When suction opens the hand, something has to lift the fingertip along with the glove's back. That is this part's job on the middle finger and the thumb: two a glove, 40,000 a year.

It hangs under a flat neoprene panel whose end is 31 mm wide and fully rounded, and reaches 37 mm forward from the pocket's mouth, which is the datum. The part is joined to that panel's edge all round except at the mouth. The panel forms the top.

The fingertips are about 20 mm wide and 13 mm deep, and vary from person to person. The pull away from the panel is up to about 13 N, by estimate, when a clenched finger is opened. The wearer should feel the object held, and weak fingers must slip in easily. It is worn on skin and washed.

Fingertips vary and must keep their feeling, so I use thin stretch cloth, 1 mm, shaped over a fingertip form. That gives a rounded cup without a seam under the pad.

Inside, the cup is 24 mm wide and 14 mm deep, which takes a 20 × 13 mm fingertip with a little room; the cloth gives for larger ones. Its section is half an ellipse, open at the top where the panel closes it.

A flat rim 2.5 mm wide runs round the cup and repeats the panel's outline, 31 × 37 mm with a round end, so both edges are overlocked together. The seam is close to 90 mm long, and 13 N puts only about 0.15 N on each millimetre.

The underside runs back from the fingertip by 0.5 mm for each millimetre of depth, which gives the front a slope like that of a fingertip.

The model, in CadQuery:

```python
"""Large pocket."""

import cadquery as cq

LINING_T = 1
POCKETS = {"Finger pocket": (27, 32, 14), "Large pocket": (31, 37, 15), "Small pocket": (23, 32, 13)}  # width, length, depth
POCKET_SEAM, POCKET_RAKE = 2.5, 0.5  # the rim that is overlocked to the panel; how fast the underside runs back from the fingertip


def fingertip(kind, inset):
    """Half a fingertip, hanging from z = 0."""
    width, length, depth = POCKETS[kind]
    r = width / 2 - POCKET_SEAM - inset
    half = (
        cq.Workplane("XY")
        .moveTo(-2, 0)
        .lineTo(-2, r)
        .lineTo(length - width / 2, r)
        .tangentArcPoint((r, -r))
        .close()
        .revolve(180, (0, 0, 0), (-1, 0, 0))
    )
    rake = cq.Matrix([
        [1, 0, POCKET_RAKE * (depth - inset) / r, 0],
        [0, 1, 0, 0],
        [0, 0, (depth - inset) / r, 0],
    ])
    return cq.Workplane(obj=half.val().transformGeometry(rake))


kind = "Large pocket"
width, length, depth = POCKETS[kind]

rim = (
    cq.Workplane("XY", origin=(0, 0, -LINING_T))
    .box(length, width, LINING_T, centered=(False, True, False))
    .edges("|Z and >X")
    .fillet(width / 2 - 0.1)
)

behind_mouth = cq.Workplane("YZ").rect(2 * width, 4 * depth).extrude(-length)

result = (
    fingertip(kind, 0)
    .union(rim)
    .cut(fingertip(kind, LINING_T))
    .cut(behind_mouth)
)
```
